Above and below the door opening of a breaker cabinet, a strip must stop the door's end and close the way in behind it. The same part is used at both ends.
- Datum: the cabinet's middle and the back of the front plate; y toward the opening's end, depth inward.
- The opening ends at y = 376.5, and the shut door at y = 375. The door's inner face lies at depth 0.
- Side frames, already in place, leave 262 mm between them, from x = -131 to 131.
- The front plate has 5 mm weld dimples at x = 0 and ±117, y = 390.
- An earthed inner cover has an end wall whose near face is at y = 370.5. It comes up to depth 11, and the cover's own face is at depth 35. No straight gap may remain past that wall, yet the front must lift off freely.
- It carries only the door's touch as it shuts.
- Dry rooms; 8,000 a year.

A stop for the door and a screen in front of the inner cover's wall stand at right angles, so an angle does both jobs. With hardly any load, 1.2 mm DC01 steel is enough. It is punched, folded once, and powder coated together with the front.

The flange runs from y = 366.5 to 398. The door laps it by 8.5 mm, and 21.5 mm lie on the front plate for welding. Three 6 mm holes fit over the dimples, which locate the part and leave room for the plug welds.

The leg goes 22 mm inward. It overlaps the inner cover's end wall by 11 mm, and stands 370.5 - 367.7 = 2.8 mm from it. Nothing can be pushed straight through, while the front still comes off without catching. The leg's tip stays 13 mm from the cover's face.

At 261.4 mm long, it fits between the side frames with 0.3 mm at each end.

The model, in CadQuery:

```python
"""Frame end.

y = 0 is the leg's face toward the cabinet's middle, 366.5 from that middle. z = 0 is the back of the front plate; z points outward, so depth is -z.
"""

import cadquery as cq

FRAME_T, FRAME_L = 1.2, 796
FRAME_IN = 131
FRAME_END_Y, FRAME_END_LEG, FRAME_GAP = 366.5, 22, 0.3
WELD_Y = 390
WELD_HOLE = 6
END_WELD_X = (-117, 0, 117)

flange = FRAME_L / 2 - FRAME_END_Y

# Sheet folded to an inner radius of one thickness
frame = (
    cq.Workplane("YZ")
    .polyline([
        (0, 0),
        (flange, 0),
        (flange, -FRAME_T),
        (FRAME_T, -FRAME_T),
        (FRAME_T, -FRAME_END_LEG),
        (0, -FRAME_END_LEG),
    ])
    .close()
    .extrude(FRAME_IN - FRAME_GAP, both=True)
)
frame = frame.edges(cq.selectors.NearestToPointSelector((0, 0, 0))).fillet(2 * FRAME_T)
frame = frame.edges(cq.selectors.NearestToPointSelector((0, FRAME_T, -FRAME_T))).fillet(FRAME_T)

# Weld holes
frame = (
    frame.faces(">Z")
    .workplane(origin=(0, 0, 0))
    .pushPoints([(x, WELD_Y - FRAME_END_Y) for x in END_WELD_X])
    .hole(WELD_HOLE)
)

result = frame
```
